An upright electric motor drives a hydraulic pump that hangs beneath it. Please design the support that holds the pair over a steel deck.

Take the motor's axis and its lower face as datum. The motor has four M10 threads at x ±76, y ±50. The pump's flange is 130 mm long in x and 96 mm across. Its body is 80 mm in x by 100 mm in y and reaches 115 mm down. Hoses leave it toward +x and −x, 65 mm down, the larger 46 mm thick.

Four rubber mounts stand on the deck at x ±75, y ±130. They are 30 mm high, with M8 threads on top. The pump must not touch the deck.

Motor and pump weigh 51 kg, and the motor's torque is 46 N m. Oil mist and dust. 150 a year.

Both hoses leave along x, so a bent hat section that is open at its x ends lets them out without holes. The hat is 190 mm wide, 210 mm long and 115 mm high. The pump's underside is then level with the feet, and the rubber mounts keep it 30 mm off the deck.

The top has an opening of 140 × 112 mm, through which the pump's flange passes, and four 11 mm holes for the motor. The feet are 55 mm wide and reach out to the mounts, with 9 mm holes. Each leg has a window of 110 × 45 mm.

Sheet of 5 mm is ample. Half the weight, 250 N, acting 80 mm inward of the mounts that carry it bends the top, which keeps 70 mm of width beside the opening, with about 69 MPa, under a third of the 235 MPa at which S235 yields. Mild steel S235 folds easily at a 6 mm inside radius. One laser-cut blank with four bends replaces a welded frame and needs no tool of its own.

CAD program (FreeCAD, mm):

```python
"""Pump stand. The origin is on the motor's axis, level with the underside of the feet; the motor's face is at z = 115, and the brief's x runs along y here."""

import FreeCAD as App
import Part
from FreeCAD import Vector

CLEAR = {3: 3.4, 4: 4.5, 5: 5.5, 6: 6.6, 8: 9, 10: 11, 12: 13.5, 16: 17.5}  # ISO 273 medium
STAND_W, STAND_SPAN, STAND_H, STAND_FOOT, STAND_T, STAND_BEND = 210, 190, 115, 55, 5, 6
STAND_FEET = [(x, y) for x in (-75, 75) for y in (-130, 130)]
PUMP_MOTOR_BOLTS = [(x, y) for x in (-76, 76) for y in (-50, 50)]


def span(size):
    return -size / 2, size / 2


def mirrored(points):
    """An outline from its right half."""
    return [*points, *[(-x, y, r) for x, y, r in reversed(points)]]


def outline(points, z):
    """A face at height z from square corners (x, y, radius)."""
    corners = [Vector(x, y, z) for x, y, _ in points]
    bends = []
    for i, p in enumerate(corners):
        r = points[i][2]
        u = (corners[i - 1] - p).normalize()
        v = (corners[(i + 1) % len(corners)] - p).normalize()
        middle = p + (u + v) * (r * (1 - 0.5 ** 0.5))
        bends.append((p + u * r, middle, p + v * r))
    edges = []
    for i, (start, middle, end) in enumerate(bends):
        edges.append(Part.LineSegment(bends[i - 1][2], start).toShape())
        if points[i][2]:
            edges.append(Part.Arc(start, middle, end).toShape())
    return Part.Face(Part.Wire(edges))


def block(x, y, z, radius):
    corners = [(x[0], y[0], radius), (x[1], y[0], radius), (x[1], y[1], radius), (x[0], y[1], radius)]
    return outline(corners, z[0]).extrude(Vector(0, 0, z[1] - z[0]))


def drums(d, z, points):
    return [Part.makeCylinder(d / 2, z[1] - z[0], Vector(x, y, z[0])) for x, y in points]


def hat_section(width, height, foot, t, r, z):
    """A top hat of sheet t, width and height outside, standing on y = 0."""
    x = width / 2
    return outline(mirrored([
        (x - t, height - t, r),
        (x - t, 0, r + t),
        (x + foot, 0, 0),
        (x + foot, t, 0),
        (x, t, r),
        (x, height, r + t),
    ]), z)


hat = hat_section(STAND_SPAN, STAND_H, STAND_FOOT, STAND_T, STAND_BEND, -STAND_W / 2)
part = hat.extrude(Vector(0, 0, STAND_W)).rotated(Vector(0, 0, 0), Vector(1, 0, 0), 90)

part = part.cut(block(span(112), span(140), (STAND_H - STAND_T, STAND_H), 30))
side_window = block((35 - STAND_H, -35), span(110), span(STAND_SPAN), 15)
part = part.cut(side_window.rotated(Vector(0, 0, 0), Vector(0, 1, 0), 90))
part = part.cut(drums(CLEAR[10], (STAND_H - STAND_T, STAND_H), [(y, x) for x, y in PUMP_MOTOR_BOLTS]))
part = part.cut(drums(CLEAR[8], (0, STAND_T), [(y, x) for x, y in STAND_FEET]))

result = part
Part.show(result)
```
